- Carries 2.9 kg of microplates round a 3.6 mm circle at up to 2,200 rpm (95 m/s²), and about 1 kg at up to 2,500 rpm (123 m/s²). 2,000 a year.
- Datum: centre of its underside, in mm.
- Below, centre: a 48 mm boss with M4 threads at (±13.8, ±13.8) and a 30 mm bearing flush with its top.
- Below: four 19 mm columns with M6 threads at (±100, -104) and (±52, 104). Their exact places vary from unit to unit.
- Corners: posts with 8 mm studs at (±123.5, ±144), each loaded with about 60 N sideways, 136 mm up. A 6 mm gusset under each has M3 threads at (±89.5, ±146) and (±128.5, ±110).
- On top: a bonded 3 mm stiffening plate, 268 x 300, then a loose foam pad, 273.5 x 305.5 x 15, which must not shift.
- Slide blocks above the edges sink to 17.8 mm over the datum.
- Wiped with detergent and 70% ethanol.

Everything that moves adds to the shaking: at 123 m/s², each 100 g pulls with 12.3 N. I therefore use 2.5 mm aluminium sheet, about 0.64 kg, and leave local stiffness to the plate and gussets. Laser cutting and folding need no large tool.

The folded rim keeps the pad in place. Inside it measures 274 x 306 mm, which leaves 0.25 mm on each side. It is 13 mm high, so it overlaps the lowest 7.5 mm of the pad and stays under the slide blocks. The flat between the bends, 269 x 301 mm, lets the stiffening plate lie down fully. The flanges stop 1 mm short of the flat's corners, so the bends do not meet.

The column holes are 6.6 mm, so each M6 screw can find its place before it is tightened. The 25 mm middle hole overlaps the bearing's outer ring by 2.5 mm and holds it down. The gusset screws are countersunk, because the plate covers some of them, and their sinks stay 1 mm clear of the bends.

The model, in build123d:

```python
"""Tray."""

from build123d import *

HEADS = {"ISO7380": {4: (7.6, 2.2), 6: (10.5, 3.3)}, "ISO4762": {3: (5.5, 3), 4: (7, 4), 5: (8.5, 5), 6: (10, 6)},
         "ISO7045": {3: (5.6, 2.4)}, "ISO10642": {3: (6.72, 1.86)}}  # across, high
CLEAR = {3: 3.4, 4: 4.5, 5: 5.5, 6: 6.6}
SINK_D = HEADS["ISO10642"][3][0]
CORNERS = [(-1, -1), (1, -1), (1, 1), (-1, 1)]  # from the front left, anticlockwise
IDLERS = [(-100, -104), (100, -104), (52, 104), (-52, 104)]
TRAY_W, TRAY_L, TRAY_H, TRAY_T = 279, 311, 13, 2.5
TRAY_FLANGES = (TRAY_W - 12, TRAY_L - 12)
POST_X = 123.5
POST_Y = 144
POST_HOLE = 8.2
BOSS_BORE = 25
BOSS_SCREWS = [(13.8 * a, 13.8 * b) for a, b in CORNERS]
BRACKET_SCREWS = [(34, -2), (-5, 34)]
POSTS = [(POST_X * a, POST_Y * b) for a, b in CORNERS]
BRACKET_HOLES = [((POST_X - u) * a, (POST_Y - v) * b) for a, b in CORNERS for u, v in BRACKET_SCREWS]


def flange(length, height, t, corner=2):
    """A flange along x, bent up at an inner radius of t from the edge y = 0 of a sheet that lies on z = 0."""
    with BuildPart() as bent:
        with BuildSketch(Plane.YZ):
            with Locations((0, 2 * t)):
                Circle(2 * t)
                Circle(t, mode=Mode.SUBTRACT)
                Rectangle(2 * t, 2 * t, align=(Align.MIN, Align.MAX), mode=Mode.INTERSECT)
            with Locations((t, 2 * t)):
                Rectangle(t, height - 2 * t, align=Align.MIN)
        extrude(amount=length / 2, both=True)
        fillet(bent.edges().filter_by(Axis.Y).group_by(Axis.Z)[-1], corner)
    return bent.part


def rims(width, length, height, t, spans):
    """The four flanges of a pan of these outer sizes."""
    return [Rot(0, 0, turn) * Pos(0, size / 2 - 2 * t) * flange(span, height, t)
            for turn, size, span in zip((0, 90, 180, 270), (length, width) * 2, spans * 2)]


w, l = TRAY_W - 4 * TRAY_T, TRAY_L - 4 * TRAY_T
with BuildPart() as tray:
    with BuildSketch():
        Rectangle(w, l)
        for places, d in ((POSTS, POST_HOLE), (IDLERS, CLEAR[6]), (BOSS_SCREWS, CLEAR[4]), ([(0, 0)], BOSS_BORE)):
            with Locations(*places):
                Circle(d / 2, mode=Mode.SUBTRACT)
    extrude(amount=TRAY_T)
    with Locations(*[(x, y, TRAY_T) for x, y in BRACKET_HOLES]):
        CounterSinkHole(CLEAR[3] / 2, SINK_D / 2, TRAY_T, 90)
    add(rims(TRAY_W, TRAY_L, TRAY_H, TRAY_T, TRAY_FLANGES))

result = tray.part
```
